Outer half of a robot's paddle-shaped arm, 300 a year. It hides the arm's metal bar and a light, and comes off to reach the arm's screws. Origin: shoulder axis; y up the arm, z outward, mm.

- Inner half: meets the cover at z 11. Its edge there has round ends of radius 43 about y 9 and 60.5 about y -270.
- It has two keyholes at (±24, -40) that take the heads of 2.9 screws and let them slide 7 along y, and a post for one 2.2 screw at (0, -313).
- Inside, bar and screw heads reach z 22; so does a light bar, 100 x 8, centred on y -240. The light's lead comes out of the bar at the shoulder axis and reaches z 25 there; its plug, 6 x 12, lies on the bar at y -45 and reaches z 23.1.
- A 2 thick tinted lens, 108 x 20, is bonded in over the light.
- At most 35 high.
- Residents grip it; the bar takes their pull. Wiped daily.

The cover needs bosses, a screw well and an even wall, and both arms take the same piece. That favours injection moulding in ABS, painted afterwards.

It is a shallow dish, 2.5 mm thick, with its flat face at z 30. The inside then ends at 27.5, which leaves room for the lens above the light. The sides lean in all the way up and so give the draft. The edge is 0.8 mm smaller than the inner half's, so a small mismatch looks like a step that was meant.

Two bosses hold the screws whose heads hook into the keyholes. The cover slides 7 mm down the arm and is locked by one screw at the tip, in a well that opens on a 32° bevel. One screwdriver frees it.

Inside corners have a radius of 2.5 mm, or 1.3 mm round the bevel. At the foot of bosses it is only 0.7 mm, as more plastic there would sink and mark the face. For the same reason the holes in the two screw bosses are 16.5 mm deep and end level with the inside, at z 27.5. Holes that ended at z 26 would leave 4 mm of plastic behind the face, against 2.5 mm around them. The light shines through a slot of 100 x 12 mm.

The model, in build123d:

```python
"""Arm cover."""

import math
from build123d import *

PILOT = 2.3  # for 2.9 screws that cut their own thread
CORNER_R, BOSS_R = 1.3, 0.7  # inside corners: half a wall round the bevel, and a quarter at the foot of a boss behind a face that shows
ARM_TOP, ARM_BOTTOM, ARM_WALL = 9, -270, 2.5  # centres of the two round ends
ARM_COVER = [(11, 42.2, 59.7), (13, 42.1, 59.6), (25, 38, 56), (28.5, 36, 54), (30, 33, 51)]
ARM_BEVEL, ARM_BEVEL_ANGLE, ARM_SCREW_Y = -304, 32, -313
LIGHT_Y, LIGHT_SIZE = -240, (100, 12)
ARM_HOOKS = [(-24, -40), (24, -40)]
ARM_HOOK_BOSS = 5.8
ARM_WELL_D = 7.5


def polar(radius, degrees, centre=(0, 0)):
    return centre[0] + radius * math.cos(math.radians(degrees)), centre[1] + radius * math.sin(math.radians(degrees))


def arm_outline(top, bottom):
    """Two round ends and the straight sides between them."""
    lean = math.degrees(math.asin((bottom - top) / (ARM_TOP - ARM_BOTTOM)))
    a, b = (polar(top, angle, (0, ARM_TOP)) for angle in (lean, 180 - lean))
    c, d = (polar(bottom, angle, (0, ARM_BOTTOM)) for angle in (180 - lean, lean))
    return Wire([Edge.make_three_point_arc(a, (0, ARM_TOP + top), b), Edge.make_line(b, c), Edge.make_three_point_arc(c, (0, ARM_BOTTOM - bottom), d), Edge.make_line(d, a)])


def arm_form(rows, inset=0):
    return Solid.make_loft([Pos(0, 0, z) * arm_outline(top - inset, bottom - inset) for z, top, bottom in rows], ruled=True)


def hollowed(skin, room, inside, outside, parting):
    with BuildPart() as piece:
        add(skin)
        add(room.cut(*inside) if inside else room, mode=Mode.SUBTRACT)
        if outside:
            add(outside, mode=Mode.SUBTRACT)
        if parting:
            split(bisect_by=parting)
    return piece.part


def pin_along(plane, at, diameter, length, draft=0.6):
    """A round boss or core pin that widens away from a plane."""
    return Solid.make_cone(diameter / 2, diameter / 2 + length * math.tan(math.radians(draft)), length, plane.shift_origin(plane.from_local_coords(at)))


def round_foot(room, plane, at, diameter, radius):
    """Rounds the corner in which a boss, which rises from that plane, meets the wall."""
    def at_foot(edge):
        points = [plane.to_local_coords(edge @ t) for t in (0, 0.5, 1)]
        return all(math.dist((point.X, point.Y), at) < 0.7 * diameter and point.Z > 1 for point in points)

    return room.solid().fillet(radius, room.edges().filter_by(at_foot))


def arm_cover_parts():
    bottom, top = ARM_COVER[0][0], ARM_COVER[-1][0]
    bevel = Plane((0, ARM_BEVEL, top), x_dir=(1, 0, 0), z_dir=(0, -polar(1, ARM_BEVEL_ANGLE)[1], polar(1, ARM_BEVEL_ANGLE)[0]))
    room = arm_form([(bottom - 1, *(r + 0.6 for r in ARM_COVER[0][1:])), ARM_COVER[2], (top - ARM_WALL, *ARM_COVER[3][1:])], ARM_WALL)
    room = room.fillet(ARM_WALL, [edge for edge in room.edges() if min((edge @ 0).Z, (edge @ 1).Z) > bottom]).split(bevel.offset(-ARM_WALL), Keep.BOTTOM).solid()
    room = room.fillet(CORNER_R, room.faces().filter_by(bevel)[0].edges())
    rim = Plane.XY.offset(bottom)
    for at, diameter in (*((at, ARM_HOOK_BOSS) for at in ARM_HOOKS), ((0, ARM_SCREW_Y), ARM_WELL_D)):
        room = round_foot(room - pin_along(rim, at, diameter, 18), rim, at, diameter, BOSS_R)
    # the pilot holes end level with the inside, so that the plastic behind the face is no thicker there
    room = room.fuse(*(Solid.make_cone(PILOT / 2 + 0.05, PILOT / 2 - 0.1, top - ARM_WALL - bottom, Plane((*at, bottom))) for at in ARM_HOOKS))
    with BuildPart() as slot:
        with BuildSketch(Plane.XY.offset(top - ARM_WALL - 0.5)):
            with Locations((0, LIGHT_Y)):
                SlotOverall(*LIGHT_SIZE, rotation=90)
        extrude(amount=5, taper=-5)
    sunk = [slot.part, pin_along(Plane.XY.offset(bottom + ARM_WALL), (0, ARM_SCREW_Y), 4.4, 20), Solid.make_cylinder(1.2, 4, Plane((0, ARM_SCREW_Y, bottom - 0.5)))]
    return arm_form(ARM_COVER).split(bevel, Keep.BOTTOM), room, [], sunk, None


result = hollowed(*arm_cover_parts())
```
